This is the upper half of the watertight head of a pool cleaner; motor, battery and board stand under it on a sealed floor. Datum: the floor's upper rim at z = 0, on the head's axis.

- Contents rise to z = 120.
- Seal: a 2.5 mm cord in a groove 3.4 mm deep. Its outline runs from x = -54, 127 mm wide, to x = 75.5, 29 mm wide, with corners of 30 and 4 mm.
- Six screws come up from below at (54, ±33), (-32.5, ±55) and (-63, ±9).
- Charging socket: M8, at (59, 0, 72), pointing forward and 16 degrees up.
- On top: two 3 mm water probes at (5, ±6), a 3.5 mm lamp lens at x = -20, and a switch magnet that slides from x = -42 to -32 and must get down to about z = 103, outside the dry space. It works a reed switch on the board.
- Also on top: a switch panel on two screws at (-33, ±11.5, 132.5), over the magnet's slider, which rests on the dome at z = 134.5; and the strap of the socket's cap, on a screw at (20, 0, 114).
- A handle is screwed on behind, at (-74, ±12.5, 13).
- 3 m depth, sun, chlorine. 30,000 a year.

Every hole is a possible leak, so the shape avoids them where it can. The six floor screws enter blind bosses outside the seal. The switch magnet runs in a well that is closed at the bottom, and works through the wall. Only socket, probes and lens pass into the dry space, each on a flat seat of its own.

A tongue 2.2 mm wide reaches 1.5 mm into the groove. It leaves 1.9 mm for the 2.5 mm cord, a squeeze of about a quarter. At 3 m the water presses the dome down on the seal with about 270 N, so depth helps the joint.

The tower follows the seal's outline and narrows toward the top, which gives the mould its draft. A wide brim round its foot carries the screws and the handle. The wall is 2.5 mm, and 1.6 mm round the magnet's well, with blended inside corners.

It is injection moulded in ASA, for the sun. The socket's hole slants across the mould's direction, so it is drilled afterwards in a jig.

The part in build123d (millimetres):

```python
"""Dome. The floor's upper rim, z = 0 in the brief, lies at z = JOINT_Z here; x and y are the same."""

import math
from functools import cache
from build123d import *

WALL = 2.5
DRAFT = 1.0
BLEND = 1.2
RIB_BLEND = 0.6
CUT, KEEP = Mode.SUBTRACT, Mode.INTERSECT
FAR = 300  # beyond every face
PILOT_D = 2.35
CLEAR_D = 3.3
BOSS_D = 6.4
CAP_SCREW_D = 2.2
CAP_SCREW = 6.5
HEAD_R = 72.5
JOINT_Z = 171
SHOULDER_Z = 184
SHOULDER_LEAN = 5
TAIL = [(-40, 45), (-89, 26, 6)]
BEAK = [(55, 26.5), (77.8, 15.6, 5)]
DOME_NOTCHES = (-45, 45)
NOTCH_W = 4.4
TOWER = [(JOINT_Z, -54, 75.5, 43), (215, -52.3, 66.5, 41.7), (260, -50.3, 54, 39.2), (312, -47.8, 36, 35)]  # z, back x, nose x, flank y at x = 0
TOWER_TAPER, TOWER_BACK_R, TOWER_NOSE_R = 0.38, 30, 4
CROWN = [(-58, 305.5, 19, 1), (-29, 302.5, 20, 1), (-6, 296.5, 19, 1.1), (16, 286.5, 17, 1.3), (32, 276, 15.5, 1.7), (47, 263.5, 14, 2.4), (62, 247.5, 12, 3.4), (80, 225, 10, 4.8)]  # x, z, half width, fall of its bevel
FACET_AT, FACET_NORMAL, CROWN_R = (-23, 47, 250), (0.07, 1, 0.49), 3.5
HUMP = [(78, -20, 19, 196), (60, -25, 29, 207.5), (34, -30, 42, 217), (24, -31, 46.5, 218.5)]  # y, from x, to x, top z
HUMP_BLEND, BRIM_R = 4, 1
HUMP_SLOT = (2.8, 67, 186)  # half width, in to y, down to z
DOME_SCREWS = [(54, 33), (-32.5, 55), (-63, 9)]  # and their images; the bosses of the first pair rise above the brim
DOME_BOSS_Z = 189
TONGUE_Z = 169.5
PORT_AT = (59.1, 0, 243)
PORT_TILT = 16
PORT_HOLE_D = 8.1
PORT_NUT = (13, 4)
TETHER_X = 20
TETHER_Z = 285.3
TETHER_EYE_D = 6.4
PROBES = [(5, -6), (5, 6)]
PROBE_Z = 292.8
PROBE_D = 3
PROBE_HEAD = (6.5, 1.2)
PROBE_FOOT_Z = 282.8
PROBE_GLAND = (5.4, 2)
HANDLE_FOOT_SCREW = (-74, 12.5)
PANEL_SCREW, PANEL_SEAT_Z = (-33, 11.5), 303.5
SWITCH_TRAVEL = 10
RAIL_Z = 305.5
SLIDER_X, SLIDER_HALF = (-58.3, -38.3), 5.9  # its plate runs between rails on the dome and guides under the panel
LEG_X = -42
LEG_HALF = 3.2
LEG_Z = 273.6
LEG_PLAY = 0.6
LENS_X = -20
LENS_D = 3.5
LENS_SEAT_Z = 300


def tan(degrees):
    return math.tan(math.radians(degrees))


def polar(radius, degrees):
    return radius * math.cos(math.radians(degrees)), radius * math.sin(math.radians(degrees))


def spot(u, v, level, axis):
    """A point of a sketch that lies square to the axis: (y, z) for x, (x, z) for y, (x, y) for z."""
    return Vector({"x": (level, u, v), "y": (u, level, v), "z": (u, v, level)}[axis])


def mirrored(half):
    """Corners (u, v, radius) of one side, and their images across v = 0."""
    return [*half, *((u, -v, *r) for u, v, *r in reversed(half) if v)]


def flanked(half):
    """Corners of one side, and their images across u = 0."""
    return [*half, *((-u, v, *r) for u, v, *r in reversed(half) if u)]


def oblong(u0, u1, v0, v1, radius=0):
    return [(u0, v0, radius), (u1, v0, radius), (u1, v1, radius), (u0, v1, radius)]


def contour(corners, level=0, axis="z", grow=0):
    """A closed outline through corners (u, v, radius), moved outward by grow."""
    points = [Vector(c[0], c[1]) for c in corners]
    hand = math.copysign(1, sum(a.cross(b).Z for a, b in zip(points, points[1:] + points[:1])))
    bends = []
    for k, (p, corner) in enumerate(zip(points, corners)):
        come, go = (p - points[k - 1]).normalized(), (points[(k + 1) % len(points)] - p).normalized()
        p = p + Vector(come.Y + go.Y, -come.X - go.X) * (hand * grow / (1 + come.dot(go)))
        if len(corner) > 2 and corner[2]:
            radius = max(corner[2] + grow * math.copysign(1, hand * come.cross(go).Z), 0.2)
            half = math.acos(come.dot(go)) / 2
            leg = radius * math.tan(half)
            bend = [p - come * leg, p + (go - come).normalized() * (radius / math.cos(half) - radius), p + go * leg]
        else:
            bend = [p]
        bends.append([spot(q.X, q.Y, level, axis) for q in bend])
    edges = []
    for bend, following in zip(bends, bends[1:] + bends[:1]):
        edges += [Edge.make_three_point_arc(*bend)] if len(bend) > 1 else []
        edges.append(Edge.make_line(bend[-1], following[0]))
    return Wire(edges)


def prism(corners, start, end, draft=0, axis="z", grow=0):
    """The outline drawn from start to end along the axis; it narrows by the draft on the way."""
    first = contour(corners, start, axis, grow)
    if not draft:
        return Solid.extrude(Face(first), spot(0, 0, end - start, axis))
    last = contour(corners, end, axis, grow - tan(draft) * abs(end - start))
    faces = Solid.make_loft([first, last], ruled=True).faces()
    flats = [Face(Wire.make_polygon([e @ 0 for e in f.outer_wire().order_edges()])) if f.geom_type == GeomType.BSPLINE and all(abs(e.length - (e @ 1 - e @ 0).length) < 1e-6 for e in f.edges()) else f for f in faces]
    return Solid(Shell(flats))


def peg(at, d, start, end, draft=0, axis="z"):
    """A round boss or hole, d across at start."""
    plane = Plane(spot(*at, start, axis), z_dir=spot(0, 0, end - start, axis))
    length = abs(end - start)
    return Solid.make_cone(d / 2, d / 2 - tan(draft) * length, length, plane) if draft else Solid.make_cylinder(d / 2, length, plane)


def pilot(at, mouth, end):
    """The hole for a thread-forming screw."""
    return peg(at, PILOT_D, mouth, end, 0.55)


def roots(part, *solids):
    """The edges of the part that lie on the skins of all these solids."""
    edges = part.edges()
    for solid in solids:
        box, skin = solid.bounding_box(optimal=False), Compound(solid.shells())
        near = [e for e in edges if all(low - 0.01 < v < high + 0.01 for low, v, high in zip(box.min, e @ 0.5, box.max))]
        edges = [e for e in near if all(skin.distance_to(e @ t) < 0.002 for t in (0.5, 0.1, 0.9))]
    return edges


def at_level(edges, z):
    return [e for e in edges if all(abs((e @ t).Z - z) < 0.002 for t in (0, 0.4, 0.7, 1))]


def dished(hollow, z, radius=BLEND):
    """The hollow with a blend round its floor or roof at z."""
    hollow = hollow.solid()
    return hollow.fillet(radius, at_level(hollow.edges(), z))


def footed(wall, z, radius=BLEND, hanging=False):
    """The wall, rib or boss that stands on the level z, or hangs from it, with a blend round its root; its sole sinks into what carries it."""
    box, deep = wall.bounding_box(), 0.5 if hanging else -0.5
    wall = wall & slab(z, z - 2 * FAR * deep)
    with BuildPart() as part:
        add([wall, prism(oblong(box.min.X - 5, box.max.X + 5, box.min.Y - 5, box.max.Y + 5), z, z + deep)])
        fillet(at_level(roots(part, wall), z), radius)
        add([Solid.extrude(face, (0, 0, deep)) for face in part.faces().filter_by(Plane.XY) if abs(face.center().Z - z) < 0.002], mode=CUT)
    return part.part


def slab(z0, z1):
    return prism(oblong(-FAR, FAR, -FAR, FAR), z0, z1)


def both_sides(*solids):
    return [*solids, *(s.mirror(Plane.XZ) for s in solids)]


def around(solid, angles):
    return [solid.rotate(Axis.Z, a) for a in angles]


def head_form(radius, start, end, draft, grow=0, beak=False):
    """One storey of the head: a drum, with a tail over the nozzle."""
    lobes = [prism(mirrored(lobe), start, end, draft, grow=grow + radius - HEAD_R) for lobe in ([TAIL, BEAK] if beak else [TAIL])]
    return peg((0, 0), 2 * (radius + grow), start, end, draft).fuse(*lobes)


def tower_plan(back, nose, flank):
    return mirrored([(nose, flank - TOWER_TAPER * nose, TOWER_NOSE_R), (back, flank - TOWER_TAPER * back, TOWER_BACK_R)])


def seal_plan():
    return tower_plan(*TOWER[0][1:])


def crown_section(x, z, half, bevel, fall, depth):
    sink, shift = depth * math.hypot(1, fall), depth * math.hypot(1, fall, bevel)
    half, z = half - (shift - sink) / bevel, z - sink
    return contour(flanked([(half, z), (half + 48, z - 48 * bevel), (half + 48, -40)]), x, "x")


@cache
def tower_form(depth=0):
    near = [(CROWN[max(k - 1, 0)], CROWN[min(k + 1, len(CROWN) - 1)]) for k in range(len(CROWN))]
    with BuildPart() as form:
        add(Solid.make_loft([contour(tower_plan(*plan), z, grow=-depth) for z, *plan in TOWER]))
        add(Solid.make_loft([crown_section(*row, (b[1] - a[1]) / (b[0] - a[0]), depth) for row, (a, b) in zip(CROWN, near)]), mode=KEEP)
        facet = Plane(FACET_AT, z_dir=FACET_NORMAL).offset(-depth)
        add(both_sides(Solid.make_cylinder(120, 60, facet)), mode=CUT)
        fillet([e for e in form.edges() if e.bounding_box().min.Z > CROWN[-1][1]], CROWN_R - depth)
        add(Solid.make_cylinder(PORT_NUT[0] * 0.7, 2, port_plane().offset(-depth)), mode=CUT)  # flat seats for the socket's seal and nut
    return form.part


def brim_side(depth):
    return head_form(HEAD_R, JOINT_Z - 2, 230, SHOULDER_LEAN, 0.2 - depth)


@cache
def shoulder_form(depth=0):
    """The dome's brim and its two humps."""
    def hoop(y, x0, x1, top):
        x0, x1, top = x0 + depth, x1 - depth, top - 1.1 * depth
        foot = SHOULDER_Z - 4 - depth
        a, b = Vector(x0, y, foot), Vector(x1, y, foot)
        return Wire([Edge.make_spline([a, Vector((x0 + x1) / 2, y, top), b], [(0.35, 0, 1), (0.35, 0, -1)]), Edge.make_line(b, a)])

    side = brim_side(depth)
    with BuildPart() as form:
        add(both_sides(Solid.make_loft([hoop(*row) for row in HUMP])))
        add(slab(JOINT_Z - bool(depth), SHOULDER_Z - depth))
        add(side, mode=KEEP)
        if not depth:
            fillet([e for e in form.edges() if abs(e.center().Z - SHOULDER_Z) < 0.01 and side.shell().distance_to(e @ 0.5) > 1 and e.bounding_box().size.Y > 5], HUMP_BLEND)
            fillet([e for e in form.edges() if e.bounding_box().min.Z > SHOULDER_Z - 0.01 and side.shell().distance_to(e @ 0.5) < 0.01], BRIM_R)
    return form.part


def hump_slots():
    half, y, z = HUMP_SLOT
    return both_sides(prism(oblong(-half, half, y, 90), z, 230, -3))


def port_plane():
    """z points out of the charging port."""
    return Plane(PORT_AT, x_dir=(0, 1, 0), z_dir=(polar(1, PORT_TILT)[0], 0, polar(1, PORT_TILT)[1]))


def switch_well(grow=0, back=0):
    """Brings the slider's magnet close to the reed."""
    half = LEG_HALF + LEG_PLAY
    return prism(oblong(LEG_X - half - back, LEG_X + half + SWITCH_TRAVEL, -half, half, 1), LEG_Z - LEG_PLAY - grow, 315, -0.55, grow=grow)


def radial(corners, angles, start=60, end=90):
    return around(prism(corners, start, end, axis="x"), angles)


def images(points):
    return [(x, s * y) for x, y in points for s in (1, -1)]


@cache
def moulded_dome():
    well, wall, ceiling = switch_well(1.6, back=5), prism(seal_plan(), JOINT_Z, 220, -0.6, grow=0.3), SHOULDER_Z - WALL
    probe_bosses = [peg(p, PROBE_D + 5, PROBE_FOOT_Z, 305, -DRAFT) for p in PROBES]
    with BuildPart() as fittings:
        add([peg(p, BOSS_D - 0.4, PANEL_SEAT_Z - 10.5, 312, -DRAFT) for p in images([PANEL_SCREW])])
        add(probe_bosses)
        add(peg((TETHER_X, 0), BOSS_D + 0.2, TETHER_Z - CAP_SCREW - 1, 305, -DRAFT))
        add(peg((LENS_X, 0), LENS_D + 3.2, LENS_SEAT_Z - 9, 312, -DRAFT))
    with BuildPart() as under_brim:
        add(shoulder_form(WALL) - wall)
        fillet([e for skin in (wall, brim_side(WALL)) for e in roots(under_brim.part, skin) if e.bounding_box().min.Z > ceiling - 0.01], BLEND)
        add([footed(peg(p, BOSS_D - 0.4, JOINT_Z, ceiling, -DRAFT), ceiling, RIB_BLEND, hanging=True) for p in images(DOME_SCREWS)], mode=CUT)
    with BuildPart() as room:
        add(tower_form(WALL) - well)
        fillet([e for e in roots(room.part, well, tower_form(WALL)) if e.center().X < LEG_X - LEG_HALF and e.center().Z < LENS_SEAT_Z - 5], 0.8)
        add(fittings.part, mode=CUT)
        fillet([e for boss in probe_bosses for e in roots(room.part, boss, tower_form(WALL))], RIB_BLEND)
    with BuildPart() as dome:
        add(shoulder_form())
        add(under_brim.part, mode=CUT)
        add(tower_form())
        fillet([e for e in roots(dome.part, tower_form()) if SHOULDER_Z - 0.01 < e.bounding_box().min.Z and e.bounding_box().max.Z < HUMP[-1][-1] and shoulder_form().shell().distance_to(e @ 0.5) < 0.01], BLEND)
        add(room.part, mode=CUT)
        pads = [*((p, BOSS_D + 1, PANEL_SEAT_Z, 3) for p in images([PANEL_SCREW])), *((p, PROBE_HEAD[0] + 0.8, PROBE_Z, 3) for p in PROBES),
                ((LENS_X, 0), LENS_D + 2.8, LENS_SEAT_Z, 3), ((TETHER_X, 0), TETHER_EYE_D, TETHER_Z, 3.6)]
        tongue = prism(seal_plan(), TONGUE_Z, JOINT_Z, grow=-0.15) - prism(seal_plan(), TONGUE_Z, JOINT_Z, grow=0.15 - WALL)
        rails = prism(oblong(TOWER[-1][1] + 0.2, SLIDER_X[1] + SWITCH_TRAVEL + 2, -SLIDER_HALF, SLIDER_HALF, 1), RAIL_Z, LENS_SEAT_Z + 0.8, -DRAFT)
        add([tongue, rails, *(peg(p, d, z, z - deep, -DRAFT) for p, d, z, deep in pads), *(peg(p, BOSS_D + 1, SHOULDER_Z - 1, DOME_BOSS_Z, 3) for p in images(DOME_SCREWS[:1]))])
        seats = [*((p, PROBE_HEAD[0] + 0.2, PROBE_Z) for p in PROBES), ((LENS_X, 0), LENS_D + 2.4, LENS_SEAT_Z), ((TETHER_X, 0), TETHER_EYE_D + 0.4, TETHER_Z)]
        add([*(peg(p, d, z, z + 5, -3) for p, d, z in seats), dished(switch_well(), LEG_Z - LEG_PLAY, RIB_BLEND), *hump_slots(),
             *radial(oblong(-NOTCH_W / 2, NOTCH_W / 2, JOINT_Z - 1, JOINT_Z + 2), DOME_NOTCHES, 69)], mode=CUT)
        ends = [DOME_BOSS_Z - 2, SHOULDER_Z - 2, SHOULDER_Z - 2]
        add([*(pilot(q, JOINT_Z, z) for p, z in zip(DOME_SCREWS, ends) for q in images([p])),
             *(pilot(p, PANEL_SEAT_Z, PANEL_SEAT_Z - 8.7) for p in images([PANEL_SCREW])),
             *(peg(p, CLEAR_D, SHOULDER_Z - 3, SHOULDER_Z) for p in images([HANDLE_FOOT_SCREW])),
             *(hole for p in PROBES for hole in (peg(p, PROBE_D + 0.1, PROBE_FOOT_Z, PROBE_Z), peg(p, PROBE_GLAND[0], PROBE_Z - PROBE_GLAND[1], PROBE_Z))),
             peg((LENS_X, 0), LENS_D + 0.08, LENS_SEAT_Z - 10, LENS_SEAT_Z), peg((TETHER_X, 0), 0.8 * CAP_SCREW_D, TETHER_Z, TETHER_Z - CAP_SCREW + 0.6)], mode=CUT)
    return dome.part


with BuildPart() as dome:
    add(moulded_dome())
    add(Solid.make_cylinder(PORT_HOLE_D / 2, 6, port_plane().offset(-4.5)), mode=CUT)

result = dome.part
```
